The magnet unit of a vacuum gauge slides down over the gauge's tube onto a shoulder. Your part locks it there without rattle, in any mounting position. The unit weighs 0.4 kg, so 4 N hangs on the lock when the gauge is upside down.

Measure from the tube's axis and the unit's flat underside, which runs from 31 to 54 mm diameter. Below it the tube has a 30 mm neck with a square groove, 27.6 mm at the floor and 2 mm wide. The groove's upper flank lies 0.15 mm below the underside, its edge chamfered 0.3 mm. The underside has an M4 thread 23 mm from the axis; its screw bears on a 7 mm washer.

For cleaning, the user releases the lock with a 7 mm spanner and lifts the unit off upwards, past the neck. No piece should come loose. Stay within 35 mm of the axis and 9 mm below the underside, where the flange clamp begins. The unit may stay on during a 150 °C bake-out. Yearly need: 3,000.

A flat spring can lock and clamp with one screw. I use a strip 12 mm wide and 0.4 mm thick, lying against the underside with its nose in the groove. Tightening the screw bends the nose 0.15 mm against the flank, so the neck's end is gripped between clip and unit. The washer's edge holds the strip 19.5 mm from the axis and the flank's edge presses on it at 14.7 mm, so only 4.8 mm is free to bend. With 190,000 MPa for the steel's stiffness and 12 × 0.4³ / 12 = 0.064 mm⁴ for the section, I estimate 3 × 190,000 × 0.064 × 0.15 / 4.8³ = 50 N, still to be tested, against a weight of 4 N.

The strip is bent hardest at the washer's edge, where the end of the screw slot leaves 9.9 mm of width: 50 × 4.8 / (9.9 × 0.4² / 6) = 910 MPa. Full-hard spring steel 301 yields at about 965 MPa, so at 0.15 mm the clip springs back. A strip 0.8 mm thick would stay bent: the same sums give it 400 N and 1,800 MPa. The heights that set the bend, one on the tube and one in the unit, may each be 0.02 mm out, so it can be anything from 0.11 to 0.19 mm. At 0.19 mm the stress comes to 910 × 0.19 / 0.15 = 1,150 MPa, so the strip would stay bent by about 0.03 mm; the other 0.19 × 965 / 1,150 = 0.16 mm still springs and presses with some 50 N. Even if the strip bent all the way from the screw's axis, 8.3 mm, and by only 0.11 mm, 7 N would be left to hold the 4 N. Soft stainless would keep most of its bend even at 0.4 mm, so it is spring steel 301, full hard.

The nose stops 13.9 mm from the axis, 0.1 mm short of the groove's floor. The slot gives 1.5 mm of travel, which brings the nose to 15.4 mm and clear of the 15 mm neck radius. The screw is only loosened, so nothing gets lost.

The outer end is bent down 45° as a thumb tab, with rounded corners. Its inside radius of 1.6 mm, four thicknesses, suits the hard strip. The outline is laser-cut, then the tab is bent.

The model, in build123d:

```python
"""Clip."""

from build123d import *

M4_FREE = 4.5
CLIP_GROOVE_D = 27.6
CLIP_W = 12
CLIP_T = 0.4  # a thicker strip would stay bent
CLIP_R = 1.5
CLIP_SCREW_Y = 23
CLIP_TRAVEL = 1.5  # the loosened clip slides back clear of the neck
CLIP_NOSE, CLIP_KNEE, CLIP_TAB, CLIP_BEND = CLIP_GROOVE_D / 2 + 0.1, 29, 2.5, 4 * CLIP_T  # the tab is for the thumb
CLIP_LINE = [(CLIP_KNEE + CLIP_TAB, -CLIP_TAB), (CLIP_KNEE, 0), (CLIP_NOSE, 0)]


def bent_strip(line, radius, thickness, width):
    """A strip whose outer face follows the line in x and z."""
    with BuildPart() as strip:
        with BuildSketch(Plane.XZ):
            with BuildLine():
                FilletPolyline(*line, radius=radius + thickness)
                offset(amount=thickness, side=Side.LEFT)
            make_face()
        extrude(amount=width / 2, both=True)
    return strip.part


with BuildPart() as clip:
    add(bent_strip(CLIP_LINE, CLIP_BEND, CLIP_T, CLIP_W))
    with BuildSketch(), Locations((CLIP_SCREW_Y - CLIP_TRAVEL / 2, 0)):
        SlotCenterToCenter(CLIP_TRAVEL, M4_FREE)
    extrude(amount=-CLIP_T, mode=Mode.SUBTRACT)
    fillet(clip.edges().filter_by(lambda e: abs(e.length - CLIP_T) < 0.01).group_by(Axis.X)[-1], CLIP_R)

result = clip.part
```
